- Hanger for a sprung nozzle plate under a screwdriver slide. Four per machine, 240 a year.
- Above: the slide's underside, with an M4 thread 10 mm deep.
- Below: the nozzle plate, 10 mm thick, with a 5.5 mm hole. At rest its top is 45 mm under the slide.
- The plate slides up the post by up to 12 mm at every screw and must drop back to the same height.
- A coil spring, 7.1 mm inside, surrounds the post between slide and plate.
- Pull at rest: under 5 N.
- It is fitted from below, after the plate is in place.
- Dry, with some dust.

The distance from shoulder to head sets where the nozzle rests, so both are turned in one piece: 45 mm of gap and 10 mm of plate make 55 mm. A loose nut would need setting every time.

The shank is 4.95 mm. It slides freely in the 5.5 mm hole and passes inside the spring. The 8 mm head is wider than the hole and catches the plate. It is 16 mm long, with two flats 6 mm apart at its lower end for a spanner.

The M4 end is 8 mm long with a relief at its root, so the shoulder pulls up square against the slide. Free-cutting steel suits this much turning, and the load is tiny. Blackening adds almost nothing to the sliding diameter.

The model, in build123d:

```python
"""Float post. Its shoulder is z = 0."""

from build123d import *

SLIDE_Z = (48, 156)
BAR_Z = (-7, 3)


def pair(v, about=0):
    return about - v, about + v


def mid(span):
    return (span[0] + span[-1]) / 2


def block(x, y, z, mode=Mode.ADD):
    with Locations((mid(x), mid(y), mid(z))):
        Box(abs(x[1] - x[0]), abs(y[1] - y[0]), abs(z[1] - z[0]), mode=mode)


def pocket(x, y, z):
    block(x, y, z, Mode.SUBTRACT)


def outline(plane, points, radius=0):
    """A polygon on a plane; a third number at a corner rounds it."""
    flat = [p[:2] for p in points]
    turn = sum(a[0] * b[1] - a[1] * b[0] for a, b in zip(flat, flat[1:] + flat[:1]))
    with BuildSketch(plane) as shape:
        Polygon(*(flat if turn > 0 else flat[::-1]), align=None)
        if radius:
            fillet(shape.vertices(), radius)
        for u, v, r in (p for p in points if len(p) == 3):
            fillet(shape.vertices().sort_by_distance((u, v, 0))[0], r)
    return shape.sketch


def turned(profile):
    """A body of revolution about z from (radius, z) corners."""
    revolve(outline(Plane.XZ, profile), Axis.Z)


head, r = BAR_Z[0] - SLIDE_Z[0], 2.475
with BuildPart() as post:
    turned([(0, head - 16), (3.5, head - 16), (4, head - 15.5), (4, head), (r, head), (r, 0), (1.5, 0), (1.5, 1.5), (2, 1.5), (2, 7.5), (1.5, 8), (0, 8)])
    for y in pair(4):
        pocket(pair(4), pair(1, y), (head - 16, head - 9))

result = post.part
```
